The neck joins a pipette's 12-channel head to its handle, lets the head turn, and guides the plunger's pushrod. Zero is the handle frame's lower face; heights run up the axis.

- Frame: 12.5 mm bore, 18 mm deep. A 12.5 x 1 O-ring lies in its mouth and rubs on the neck.
- Coupling nut: lip at -2 mm with 11.2 mm bore; 15.9 mm bore above the lip.
- Ejector cap: slides below, with a 9.7 mm hole, and must stop at -5.5 mm.
- Chassis halves: close on the neck from -28.5 to -21 mm. Their pocket is 9.5 mm with flats 7.6 mm apart up to -24 mm, then 7 mm round.
- Pushrod: 3.95 mm. Its return spring, 5.8 mm outside, stands at -5 mm.

Mounting tips pushes up with 120 N; rocking puts 60 N at 49.5 mm off the axis. Steam at 121 °C. Make 4,000 a year.

Rocking decides the material. The chassis pocket narrows the neck to 7 mm round a 4 mm bore, with a section modulus of 30.1 mm³. There 60 x 49.5 / 30.1 = 99 MPa, too much for a plastic that is steamed, but well under the 275 MPa or so at which 6061-T6 yields. Aluminium also keeps the head light.

It is turned, with spigot, flange face and guide bore cut in one chucking so that they run true. The flats are milled, and hard anodising gives the sliding faces a wearing skin.

The spigot is 12.45 mm and about 13 mm long, to keep the head square. A 15.6 mm flange lies on the nut's lip with 0.15 mm of end play under the frame, so the head turns freely against the O-ring. An 11 mm shoulder stops the cap.

The 4 mm bore guides the rod over 23.5 mm. Above it a 6.5 mm well holds the spring.

The model, in CadQuery:

```python
"""Neck. X runs up the axis from the neck's foot, 28.5 mm below the frame's lower face.

The constants for places count along the whole pipette, where that face is at 101 and the foot at 72.5.
"""

import cadquery as cq

BAR_RISE = 0.5
CHASSIS_TOP = 80
BAR_X = 64
BAR_BOSS = 8
NECK_BORE = 4
NECK_X, NECK_D, NECK_GROOVE_D, NECK_FLATS, NECK_FOOT = BAR_X + BAR_BOSS + BAR_RISE, 9.5, 7, 7.6, 4.5
NECK_SHOULDER, NECK_FLANGE, NECK_FLANGE_R, NECK_TOP, SPRING_WELL_X, SPRING_WELL_D = 95.5, 99, 7.8, 114, 96, 6.5
FRAME_X = 101
SWIVEL_BORE = 12.5
END_PLAY = 0.15


def turned(*outline):
    """Revolves an outline of (x, radius) about the X axis."""
    return cq.Workplane("XY").polyline(outline).close().revolve(360, (0, 0, 0), (1, 0, 0))


def flats(af, x0, x1):
    return (
        cq.Workplane("YZ", origin=(x0, 0, 0))
        .pushPoints([(0, side * (af / 2 + 1)) for side in (1, -1)])
        .rect(af, 2)
        .extrude(x1 - x0)
    )


def neck_outline():
    top, shoulder, flange, face, groove, well = (x - NECK_X for x in (NECK_TOP, NECK_SHOULDER, NECK_FLANGE, FRAME_X - END_PLAY, CHASSIS_TOP, SPRING_WELL_X))
    r, spigot = NECK_D / 2, (SWIVEL_BORE - 0.05) / 2
    return [(0, NECK_BORE / 2), (0, r), (NECK_FOOT, r), (NECK_FOOT, NECK_GROOVE_D / 2), (groove, NECK_GROOVE_D / 2), (groove, r), (shoulder, r),
            (shoulder, 5.5), (flange, 5.5), (flange, NECK_FLANGE_R), (face, NECK_FLANGE_R), (face, spigot), (top - 0.5, spigot), (top, spigot - 0.3),
            (top, SPRING_WELL_D / 2), (well, SPRING_WELL_D / 2), (well, NECK_BORE / 2)]


# reamed: it is the pushrod's guide bush; hard anodising takes up half the play of bore and spigot
neck = turned(*neck_outline()).cut(flats(NECK_FLATS, 0, NECK_FOOT))

result = neck
```
